A spray gun with its wand has to hang beside a cart's handle. The handle is a 31.75 mm tube with a 6.4 mm hole straight across it. From the tube's outer face, the gun fills 3.1 to 35.1 mm. It hangs by a slot, 6.7 mm wide, that runs through its thickness. A rebate in its outer face takes an upright that keeps the gun from swinging. The rebate's floor lies 30.4 mm from the tube, and 24.1 mm over the first 9 mm above the slot's centre; it runs up 50 mm.

Allow 80 N down at the middle of the gun, bumps included, and about 35 N sideways against the upright. It is used wet and outdoors. We build 50,000 a year, one on each cart.

A single bent wire gives both the arm and the upright. I use 6 mm S235, which passes the hole and the slot, and plate it with zinc.

The arm's axis runs 33.5 mm out, then turns up to a height of 36 mm. The upright's inner side is then 30.5 mm from the tube, 0.1 mm clear of the rebate's floor. The 9 mm bend radius fits the deeper part of the rebate and is gentle for the wire.

The tail reaches 10 mm past the tube's far side, enough for a lock nut. An M6 thread, 45 mm long, ends 3.25 mm outside the tube, just past a thin collar nut, so the bend is in full wire. Bending can't hold the upright to 0.1 mm, so the collar nut is set along the thread to leave 28 mm between it and the upright; the gun takes up 27.3 mm there. The thread root at the collar is weakest: 80 N × 16 mm and, crosswise, 35 N × 30.5 mm on 10.7 mm³ make 156 MPa in bending. The 35 N, up to 36 mm above the arm, also twists the root: 1260 N·mm on 21.4 mm³ is 59 MPa in shear. Together they amount to 186 MPa, under the 235 MPa at which S235 yields.

Only the clamping of the two nuts keeps the hook from turning.

The model, in FreeCAD:

```python
"""Gun hook."""

import math

import FreeCAD as App
import Part
from FreeCAD import Vector

TUBE_D = 31.75
HOOK_D = 6
HOOK_R = 9
HOOK_TAIL = 10
GUN_HOOK_ARM = (33.5, 36)


def hook_line(reach, rise):
    start = Vector(0, -TUBE_D - HOOK_TAIL, 0)
    bend_start = Vector(0, reach - HOOK_R, 0)
    bend_middle = Vector(
        0,
        reach - HOOK_R + HOOK_R * math.sin(math.pi / 4),
        HOOK_R - HOOK_R * math.cos(math.pi / 4),
    )
    bend_end = Vector(0, reach, HOOK_R)
    tip = Vector(0, reach, rise)
    return Part.Wire([
        Part.LineSegment(start, bend_start).toShape(),
        Part.Arc(bend_start, bend_middle, bend_end).toShape(),
        Part.LineSegment(bend_end, tip).toShape(),
    ])


arm = GUN_HOOK_ARM

profile = Part.Wire([
    Part.makeCircle(HOOK_D / 2, Vector(0, -TUBE_D - HOOK_TAIL, 0), Vector(0, 1, 0))
])
hook = hook_line(*arm).makePipeShell([profile], True, False)

end_edges = [
    edge
    for face in hook.Faces
    if isinstance(face.Surface, Part.Plane)
    for edge in face.Edges
]
result = hook.makeChamfer(0.5, end_edges)
Part.show(result)
```
